Sixty times a year we need a brace that steadies the upper engine mounts of a pusher drone against the frame ahead of them. Take the frame's aft face, the centre line and the mid-height of its bolts as datum: M6 bolts stand at ±280, 12 above and 12 below, and the engine's M8 screws at ±62, 11 above, on the front face of a firewall 288 mm further aft. Equipment fills the space between out to ±165 mm as far as 110 mm behind the frame, and to ±85 as far as 200, and the two screws together pull aft with about 550 N in a hard landing and push forward with 240 N at full thrust.

One strip can reach all four bolts and both screws if it runs as a shallow trough: a foot on the frame, a slanting flank, a flat on the firewall, and back. I cut it from 1.9 mm 5052 sheet, which takes tight bends without cracking, 48 mm wide to cover both bolts in each foot. Four bends of 57° carry the flanks round the equipment.

In a landing each flank pulls with 550 / 2 / sin 57° = 330 N. The weak place is the flat at the engine's screws, whose heads stop 12.6 mm short of the bend: 275 N x 12.6 mm / 23.5 mm³ = 147 MPa, against a yield of about 190.

Full thrust presses each flank with 143 N. A flank 338 mm long would buckle at 166 N if its ends could turn freely; the bolted ends raise that.

CAD program (build123d, mm):

```python
"""Engine tie. x runs from its left end to the right, y up from its mid-height, and z aft from the frame's aft face.
In the constants, x is from the drone's centre line, y aft from its nose, and z up from the floor."""

import math
from collections import namedtuple
from functools import cache
from build123d import *

SIDES = (1, -1)  # left, right
CLEAR = {3: 3.4, 4: 4.5, 5: 5.5, 6: 6.6, 8: 9}  # ISO 273, medium


def sin(angle):
    return math.sin(math.radians(angle))


def cos(angle):
    return math.cos(math.radians(angle))


Frame = namedtuple("Frame", "y t top")
REAR_FRAME = Frame(1489, 9, 599)
FIREWALL = Frame(1786, 12, 800)
BRACKET_BOLTS = ((280, 30), (280, 54))
BRACKET_TOP = (614, 601)
TIE_Z, TIE_WIDTH, TIE_T, TIE_ANGLE, TIE_FOOT = 559, 48, 1.9, 57, (292, 22)  # a strap from the frame's bolts, which also hold the wing brackets, to the engine's upper mounts; its feet: end and length
ENGINE_Z = 520
ISOLATOR_PITCH = (124, 100)


def rod(start, way, d, length):
    """A cylinder from start along way: a drill's hole, or a boss."""
    return Solid.make_cylinder(d / 2, length, Plane(start, z_dir=way))


def drill(holes):
    """Takes holes (start, way, diameter, depth) out of the part in hand."""
    add([rod(*hole[:4]) for hole in holes], mode=Mode.SUBTRACT)


def both_sides(points):
    return [(side * x, y) for x, y in points for side in SIDES]


def bracket_bolts(row):
    return both_sides([(x, BRACKET_TOP[row] - drop) for x, drop in BRACKET_BOLTS])


def tie_bends():
    """Foot, flank, the flat on the firewall, flank and foot, and the bends between them."""
    (end, foot), r = TIE_FOOT, 1.5 * TIE_T
    flank = (FIREWALL.y - REAR_FRAME.y - REAR_FRAME.t - TIE_T - 2 * r * (1 - cos(TIE_ANGLE))) / sin(TIE_ANGLE)
    flat = 2 * (end - foot - flank * cos(TIE_ANGLE) - 2 * r * sin(TIE_ANGLE))
    return (foot, flank, flat, flank, foot), (TIE_ANGLE, -TIE_ANGLE, -TIE_ANGLE, TIE_ANGLE)


def tie_holes():
    """Along the strap from its left end, down from its middle, and size: in the feet, and in the flat."""
    return ([(TIE_FOOT[0] - x, TIE_Z - z, CLEAR[6]) for x, z in bracket_bolts(1)],
            [(TIE_FOOT[0] - side * ISOLATOR_PITCH[0] / 2, TIE_Z - ENGINE_Z - ISOLATOR_PITCH[1] / 2, CLEAR[8]) for side in SIDES])


@cache
def make_engine_tie():
    profile = bent_strip(*tie_bends(), TIE_T, TIE_T)
    with BuildPart() as tie:
        with BuildSketch(Plane.XZ):
            add(profile)
        extrude(amount=TIE_WIDTH / 2, both=True)
        drill([((x, -y, z - 1), (0, 0, 1), d, TIE_T + 2) for holes, z in zip(tie_holes(), (0, FIREWALL.y - REAR_FRAME.y - REAR_FRAME.t - TIE_T)) for x, y, d in holes])
    return tie.part


def strip_line(lengths, angles, t, radius):
    """The middle of a strip that starts along x, t thick above y = 0; radius is that inside the bends."""
    with BuildLine(mode=Mode.PRIVATE):
        runs = [Line((0, t / 2), (lengths[0], t / 2))]
        for angle, length in zip(angles, lengths[1:]):
            arc = JernArc(runs[-1] @ 1, runs[-1] % 1, radius + t / 2, angle)
            runs += [arc, Line(arc @ 1, arc @ 1 + (arc % 1) * length)]
    return runs


def traced(runs, t):
    with BuildSketch() as side:
        with BuildLine():
            add(runs)
        trace(line_width=t)
    return side.sketch


def bent_strip(lengths, angles, t, radius):
    """Its side view."""
    return traced(strip_line(lengths, angles, t, radius), t)


result = make_engine_tie()
```
